A servo motor turns a robot's column through this pinion; distances run from the motor's flange face along its shaft. The shaft is 35 mm in diameter, has its shoulder at 4 mm and its end at 55 mm, and carries a 10 mm key and an M8 centre thread; a 48 mm end washer is available. The mating gear has 70 teeth of module 3, lies from 43 to 67 mm, and its axis is 135 mm away. The chamber round the pinion is 76 mm across and 75 mm deep and holds grease. Torque is 28 N m continuous and 71 N m at peak, reversing, at up to 3,600 rpm, with little backlash. Yearly need: 300.

The centre distance settles the teeth: 2 × 135/3 − 70 = 20, with a tip diameter of 66 mm, which clears the chamber by 5 mm all round. At peak the tooth force is 71/0.030 = 2.4 kN. On 23 mm of shared width that bends the teeth with roughly 110 MPa, light for hardened 16MnCr5. I harden for wear and grind to hold the backlash.

The teeth stand from 42 to 66 mm. A 49 mm hub runs back to the shaft's shoulder, so the pinion is located without a spacer. The body ends 11 mm beyond the shaft, and the end washer therefore clamps the pinion, not the shaft. The keyway is 3.3 mm deep, and its corners leave 4.9 mm of metal under the tooth roots.

CAD program (CadQuery, mm):

```python
"""J1 pinion."""

import math
import cadquery as cq


def polar(radius, angle):
    return radius * math.cos(math.radians(angle)), radius * math.sin(math.radians(angle))


BACKLASH = 0.04  # of a mesh, in modules; each gear takes half
PILOT_DEPTH = 4  # of a motor's seat, as far as the shaft's shoulder stands out

module, teeth = 3, 20
start, end = 42, 66
bore = 35
key = (10, 3.3)  # width, and depth in the hub
edge = 0.5


def half_tooth(module, teeth, radius):
    """Half the angle of a 20 degree involute tooth at that radius."""
    pressure, base = math.radians(20), module * teeth / 2 * math.cos(math.radians(20))
    roll = math.acos(min(base / radius, 1))
    return math.degrees((math.pi - BACKLASH) / (2 * teeth) + math.tan(pressure) - pressure - math.tan(roll) + roll)


def tooth_gap():
    """The first gap of a spur gear that has a tooth on +x."""
    pitch = module * teeth / 2
    root, tip, foot = pitch - 1.25 * module, pitch + 1.2 * module, pitch * math.cos(math.radians(20))
    flank = [(r, half_tooth(module, teeth, r)) for r in (foot, 0.55 * foot + 0.45 * tip, tip)]
    lower = [polar(r, a) for r, a in flank]
    upper = [polar(r, 360 / teeth - a) for r, a in flank]
    return (
        cq.Workplane("XY", origin=(0, 0, start))
        .moveTo(*lower[0])
        .threePointArc(lower[1], lower[2])
        .lineTo(*upper[2])
        .threePointArc(upper[1], upper[0])
        .lineTo(*polar(root, 360 / teeth - flank[0][1]))
        .lineTo(*polar(root, flank[0][1]))
        .close()
        .extrude(end - start)
    )


hub = cq.Workplane("XY", origin=(0, 0, PILOT_DEPTH)).circle((bore + 14) / 2).extrude(start - PILOT_DEPTH)

gear = (
    cq.Workplane("XY", origin=(0, 0, start))
    .circle(module * (teeth + 2) / 2)
    .extrude(end - start)
    .faces("<Z")
    .edges()
    .chamfer(edge)
    .union(hub)
    .faces(">Z")
    .workplane(origin=(0, 0, end))
    .hole(bore)
    .faces("<Z or >Z")
    .edges()
    .chamfer(edge)
)

gap = tooth_gap()
for k in range(teeth):
    gear = gear.cut(gap.rotate((0, 0, 0), (0, 0, 1), 360 * k / teeth))

keyway = cq.Workplane("XY", origin=(0, 0, PILOT_DEPTH)).box(
    bore / 2 + key[1], key[0], end - PILOT_DEPTH, centered=(False, True, False)
)

result = gear.cut(keyway)
```
